Frame for a turning station's motors and lever. Datum: left end, front, foot; mm, y backward.
- Head, z 20: M3 screws entering 4.5 at x 12.7/y 15.9, x 37.1/y 4.1.
- Motors from behind, faces y 2.5, M1.6 on 10 circles: x 4.8/z 10, diameter 17.5, 16 beyond y 10.5, pilot 7, screws 90°/330°, pinion hub 6.8 on its shaft back to y 1.1; x 45/z 10, diameter 15, 17 beyond y 18, pilot 6, screws 0°/120°/240°.
- Lever: bushes 3 diameter, x 56.55/z 10, flanges 12.2 apart; block sweeps x 20.8–28 to y 5.1, pulley x 20–29.2 to y 1; lug stops at x 33.9/z 17.9 (slope 4.1°) and x 33.1/z 13.2 (11.1°), to y 1.3.
- Switch 3 x 12, x 24.8/z 12.8, face y 4.5; clamping ring 5.9, x 21.6/y 13.1, its M2 screw down to z 9.6.
- Rear, y 19.5: M2 at x 16.4/33.8, z 14.3 and x 19.4/30.8, z 5; 2 mm pegs x 16.4/33.8, z 5.
- Circuit board on the upper M2 pair: room for its solder joints 1.2 deep, x 18.3–31.9, from z 7.2 up; for the head's socket x 17.7–33, from y 9.1 back and z 17.6 up.
Pulley load 3.3 N. Segments pass to z 2. 1,000 yearly.

At 1,000 a year I mill this from 6061-T6 bar; a casting would still need all these bores. Both motor pilots and the pivot are reamed from the front in one set-up, so their spacing doesn't depend on reclamping.

The motors sit in pockets with 0.3 mm play on the diameter, against a 2.5 mm front wall; their pilots centre them. Round the left motor's 16 mm can the play is 1.8 mm, because its 17.5 mm front has to pass in from behind. The left pocket breaks out of the side and leaves 1.1 mm above and below. It also cuts into the left M3 thread from 3.8 mm down, which I accept for this light load.

An 11.6 mm wide, 8 mm deep channel gives the lever's block its room. The lug's notch, 1.6 mm deep, has its roof and floor sloped so that the lug lands flat at both ends. The switch's bore ends in a step that sets its depth. Under the foot, a relief 2.7 mm high lets the segments through.

CAD program (CadQuery, mm):

```python
"""Housing."""

from math import cos, radians, sin, tan
import cadquery as cq

M16, M2, M3 = 1.6, 2, 3
TAP_DRILL = {M16: 1.25, M2: 1.6, M3: 2.5}
CLEAR = {M16: 1.8, M2: 2.2}
LEAD_IN, REAM_STOCK = 0.2, 0.15
MODULE = 0.5
PINION_TEETH, SECTOR_TEETH = 18, 189
AXIS_Z, FEED_X, DRIVE_X = 10, 4.8, 45
PIVOT_X = FEED_X + MODULE * (PINION_TEETH + SECTOR_TEETH) / 2
LEVER_REST = -6.2  # lean of the lever's straight edges when it is swung out
SWING_END = 7  # inner stop, met only when there is no nozzle sleeve for the lever's pulley to press on
LENGTH, HEIGHT, DEPTH = 51, 20, 19.5
NOSE = 8  # the right end runs out at 45 degrees above and below
EDGE_BREAK = 0.15
CHANNEL_X, CHANNEL_DEPTH = (20.4, 32), 8
ARCH_X, ARCH_HEIGHT, ARCH_R = (14.7, 35), 8, 3.3
RELIEF_HEIGHT, RELIEF_R = 2.7, 2.2
NOTCH_X, NOTCH_Y, NOTCH_Z, NOTCH_R = (17.7, 33), 9.1, 17.6, 2.5
STEP_X, STEP_Y = 40.7, 12.2
RECESS_WIDTH, RECESS_DEPTH, RECESS_FOOT, RECESS_R = 13.6, 1.2, 7.2, 2.2  # clears the board's solder joints
MOUNT_HOLES = [(12.7, 15.9), (37.1, 4.1)]  # two M3 for the head's encoder housing
MOUNT_THREAD, MOUNT_DRILL, MOUNT_SINK = 4.8, 5.6, 3.4  # for screws that enter 4.5 deep; the left thread grazes the motor's pocket, but ends above its can
WALL = 2.5  # in front of both motors
MOTOR_GAP = 0.3  # on the diameter of the motor pockets
DRIVE_PILOT = 6
MOTOR_PCD = 10
FEED_PILOT = 7  # the pinion's hub passes through it
FEED_SCREWS, DRIVE_SCREWS = (90, 330), (0, 120, 240)
SEAT_D, SEAT_DEPTH = 3.2, 1.6  # counterbores of the motor screws
HUB_RECESS_D = 7.8  # as deep as the screws' counterbores
PULLEY_ROOM = 0.6  # round the belt pulley's hub and behind it, at the channel's left corner: the pulley swings on a little past the outer stop
STOP_NOTCH_DEPTH, STOP_NOTCH_R, STOP_NOTCH_RUN = 1.6, 1.3, 1.7  # behind the lever's arm; it runs on past the lug for its round corners
FEED_D = 17.5
DRIVE_D = 15
DRIVE_FRONT_L = 15.5
TACHO_D = 17
BOSS_FRONT = -0.6
BLOCK_BACK = -4
KINK_X, SLOPE = -12, 10.3
ARM_TOP = 7.85
LEAF_TOP = 5.1
SLIT = 0.4
RIB_X = (-34.2, -29.2)
AXLE_AT = (sum(RIB_X) / 2, -7.7)
LUG_X, LUG_LEVELS = (-24.9, -21.9), (LEAF_TOP + SLIT + 0.1, ARM_TOP - 0.45)  # behind the toothed arm; it makes both stops
BUSH_D = 3
PULLEY_HUB_D = 8.4
PULLEY_LIP = 0.4
BOARD_X = 25.1
BOARD_SHOULDER = 17
EAR_X = 8.7
EAR_R = 2.7
EAR_Z = BOARD_SHOULDER - EAR_R
REAR_THREAD, REAR_DRILL = 4, 4.7
SWITCH_X = 24.8
SWITCH_Z = 12.8
SWITCH_L = 12
SWITCH_GAP = 0.5
SWITCH_BORE, LEAD_HOLE = 3, 2.2  # the switch's tail stands on the step between them
LOCK_AT, LOCK_BORE, LOCK_FLOOR, LOCK_THREAD, LOCK_DRILL = (21.6, 13.1), 6, 12.6, 4.2, 5
SCANNER_SCREW_X, SCANNER_PEG_X, SCANNER_SCREW_Z = 5.7, 8.7, 5
PEG_D = 2
PEG_REAM = 3
PEG_DRILL = 3.7


def turned(point, angle):
    c, s = cos(radians(angle)), sin(radians(angle))
    return (point[0] * c - point[1] * s, point[0] * s + point[1] * c)


def polar(radius, angle, centre=(0, 0)):
    x, y = turned((radius, 0), angle)
    return (centre[0] + x, centre[1] + y)


def on_housing(point, swing=0):
    """A point of the lever, on the housing's front face."""
    x, z = turned(point, LEVER_REST + swing)
    return (PIVOT_X + x, AXIS_Z + z)


FEED_AT, DRIVE_AT, PIVOT_AT = (FEED_X, AXIS_Z), (DRIVE_X, AXIS_Z), (PIVOT_X, AXIS_Z)
PULLEY_AT = on_housing(AXLE_AT)
PULLEY_RELIEF_D, PULLEY_RELIEF_DEPTH = PULLEY_HUB_D + 2 * PULLEY_ROOM, PULLEY_LIP - BOSS_FRONT + PULLEY_ROOM
MOTOR_SCREWS_AT = [polar(MOTOR_PCD / 2, a, FEED_AT) for a in FEED_SCREWS] + [polar(MOTOR_PCD / 2, a, DRIVE_AT) for a in DRIVE_SCREWS]
BOARD_SCREWS_AT = [(BOARD_X + side * EAR_X, EAR_Z) for side in (-1, 1)]
SCANNER_SCREWS_AT = [(BOARD_X + side * SCANNER_SCREW_X, SCANNER_SCREW_Z) for side in (-1, 1)]
SCANNER_PEGS_AT = [(BOARD_X + side * SCANNER_PEG_X, SCANNER_SCREW_Z) for side in (-1, 1)]
RECESS_X = (BOARD_X - RECESS_WIDTH / 2, BOARD_X + RECESS_WIDTH / 2)
TACHO_RELIEF_Y = WALL + DRIVE_FRONT_L - 0.5
SWITCH_FACE_Y = SWITCH_GAP - BLOCK_BACK
SWITCH_TAIL_Y = SWITCH_FACE_Y + SWITCH_L


def front(y):
    """The plane at depth y, seen from the front."""
    return cq.Workplane("XZ", origin=(0, y, 0))


def round_piece(points):
    """A round piece about Z, from the (radius, height) corners of half its section."""
    return cq.Workplane("XZ").polyline(points).close().revolve(360, (0, 0), (0, 1)).val()


def tapped_hole(d, thread, drill):
    """A tapped hole that goes down from z = 0, with the drill's point under it."""
    core = TAP_DRILL[d] / 2
    return round_piece([(0, 0), (d / 2, 0), (d / 2, -thread), (core, -thread), (core, -drill), (0, -drill - core * tan(radians(20)))])


def reamed_hole(d, ream, drill):
    """A blind hole that goes down from z = 0, with a lead-in; under the reamed part it stays as drilled."""
    core = (d - REAM_STOCK) / 2
    return round_piece([(0, 0), (d / 2 + LEAD_IN, 0), (d / 2, -LEAD_IN), (d / 2, -ream), (core, -ream), (core, -drill), (0, -drill - core * tan(radians(20)))])


def open_pocket(xs, floor, mouth, radius):
    """A pocket between two walls, rounded where they meet its floor and open at its mouth."""
    low, high = sorted((floor, mouth))
    return (
        cq.Sketch()
        .polygon([(xs[0], low), (xs[1], low), (xs[1], high), (xs[0], high), (xs[0], low)])
        .vertices(">Y" if floor > mouth else "<Y")
        .fillet(radius)
    )


def stop_notch():
    """Open to the channel: the lever's lug lies flat on its roof when swung out, and on its floor at the inner stop."""
    xs = (RIB_X[1], LUG_X[1] + STOP_NOTCH_RUN)
    floor = [on_housing(lever_edge(LUG_LEVELS[0], x), SWING_END) for x in xs]
    roof = [on_housing(lever_edge(LUG_LEVELS[1], x)) for x in xs]
    return (
        front(0)
        .polyline([*floor, *roof[::-1]])
        .close()
        .extrude(-STOP_NOTCH_DEPTH)
        .faces(">X")
        .edges("|Y")
        .fillet(STOP_NOTCH_R)
    )


def lever_kink(level):
    """Where one of the lever's long edges, level near the pivot, begins to slope."""
    return (KINK_X - (level - LEAF_TOP) * tan(radians(SLOPE / 2)), level)


def lever_edge(level, x):
    """The point at x on that edge."""
    return (x, level - max(lever_kink(level)[0] - x, 0) * tan(radians(SLOPE)))


def at_front(body, points, y):
    """The body, with places for holes that go in from the front at depth y."""
    return body.copyWorkplane(front(y)).pushPoints(points)


def at_back(body, points, y):
    """The body, with places for holes that go in from behind at depth y."""
    plane = cq.Plane(origin=(0, y, 0), xDir=(-1, 0, 0), normal=(0, 1, 0))
    return body.copyWorkplane(cq.Workplane(plane)).pushPoints([(-x, z) for x, z in points])


def at_top(body, points, z):
    """The body, with places for holes that go down from height z."""
    return body.copyWorkplane(cq.Workplane("XY", origin=(0, 0, z))).pushPoints(points)


arch = open_pocket(ARCH_X, ARCH_HEIGHT, -1, ARCH_R)
relief = open_pocket(ARCH_X, RELIEF_HEIGHT, -1, RELIEF_R)
notch = open_pocket(NOTCH_X, NOTCH_Y, DEPTH + 1, NOTCH_R)
recess = open_pocket(RECESS_X, RECESS_FOOT, HEIGHT, RECESS_R)

housing = (
    front(0)
    .polyline([(0, 0), (LENGTH, 0), (LENGTH + NOSE, NOSE), (LENGTH + NOSE, HEIGHT - NOSE), (LENGTH, HEIGHT), (0, HEIGHT)])
    .close()
    .extrude(-DEPTH)
    .faces("<Y")
    .edges()
    .chamfer(EDGE_BREAK)
)
# channel for the lever's block, arch and relief for the passing segment, notch for the lever's stops
housing = (
    housing.cut(cq.Workplane(origin=(CHANNEL_X[0], 0, 0)).box(CHANNEL_X[1] - CHANNEL_X[0], CHANNEL_DEPTH, HEIGHT, centered=False))
    .cut(front(0).placeSketch(arch).extrude(-CHANNEL_DEPTH))
    .cut(front(0).placeSketch(relief).extrude(-DEPTH))
    .cut(stop_notch())
)
# room for the belt pulley's hub
housing = at_front(housing, [PULLEY_AT], 0).hole(PULLEY_RELIEF_D, PULLEY_RELIEF_DEPTH)
# notch for the head's socket, step at the pivot, recess under the board
housing = (
    housing.cut(cq.Workplane("XY", origin=(0, 0, NOTCH_Z)).placeSketch(notch).extrude(HEIGHT))
    .cut(cq.Workplane(origin=(STEP_X, STEP_Y, 0)).box(LENGTH, DEPTH, HEIGHT, centered=False))
    .cut(front(DEPTH).placeSketch(recess).extrude(RECESS_DEPTH))
)
# motor pockets from behind
for at, d, y in ((FEED_AT, FEED_D, WALL), (DRIVE_AT, DRIVE_D, WALL), (DRIVE_AT, TACHO_D, TACHO_RELIEF_Y)):
    housing = housing.cut(front(y).moveTo(*at).circle((d + MOTOR_GAP) / 2).extrude(-DEPTH))
# pilots, screw seats, pivot and switch from the front
housing = at_front(housing, [FEED_AT], 0).cboreHole(FEED_PILOT, HUB_RECESS_D, SEAT_DEPTH, WALL)
housing = at_front(housing, [DRIVE_AT], 0).cskHole(DRIVE_PILOT, DRIVE_PILOT + 2 * LEAD_IN, 90, WALL)
housing = at_front(housing, MOTOR_SCREWS_AT, 0).cboreHole(CLEAR[M16], SEAT_D, SEAT_DEPTH, WALL)
housing = at_front(housing, [PIVOT_AT], 0).cskHole(BUSH_D, BUSH_D + 2 * LEAD_IN, 90, STEP_Y)
housing = at_back(housing, [PIVOT_AT], STEP_Y).cskHole(BUSH_D, BUSH_D + 2 * LEAD_IN, 90, STEP_Y)
housing = at_front(housing, [(SWITCH_X, SWITCH_Z)], CHANNEL_DEPTH).cskHole(SWITCH_BORE, SWITCH_BORE + 2 * LEAD_IN, 90, SWITCH_TAIL_Y - CHANNEL_DEPTH)
housing = at_back(housing, [(SWITCH_X, SWITCH_Z)], DEPTH - RECESS_DEPTH).cskHole(LEAD_HOLE, LEAD_HOLE + 4 * LEAD_IN, 90, DEPTH - SWITCH_TAIL_Y)
housing = at_top(housing, [LOCK_AT], NOTCH_Z).cskHole(LOCK_BORE, LOCK_BORE + 2 * LEAD_IN, 90, NOTCH_Z - LOCK_FLOOR)
# threads, and the holes for the scanner's pegs
mount_thread = tapped_hole(M3, MOUNT_THREAD, MOUNT_DRILL)
lock_thread = tapped_hole(M2, LOCK_THREAD, LOCK_DRILL)
rear_thread = tapped_hole(M2, REAR_THREAD, REAR_DRILL)
peg_hole = reamed_hole(PEG_D, PEG_REAM, PEG_DRILL)
housing = at_top(housing, MOUNT_HOLES, HEIGHT).cutEach(lambda loc: mount_thread.moved(loc), True)
housing = at_top(housing, MOUNT_HOLES, HEIGHT).cskHole(M3, MOUNT_SINK, 90, MOUNT_THREAD / 2)
housing = at_top(housing, [LOCK_AT], LOCK_FLOOR).cutEach(lambda loc: lock_thread.moved(loc), True)
housing = at_back(housing, BOARD_SCREWS_AT + SCANNER_SCREWS_AT, DEPTH).cutEach(lambda loc: rear_thread.moved(loc), True)
housing = at_back(housing, SCANNER_PEGS_AT, DEPTH).cutEach(lambda loc: peg_hole.moved(loc), True)

result = housing
```
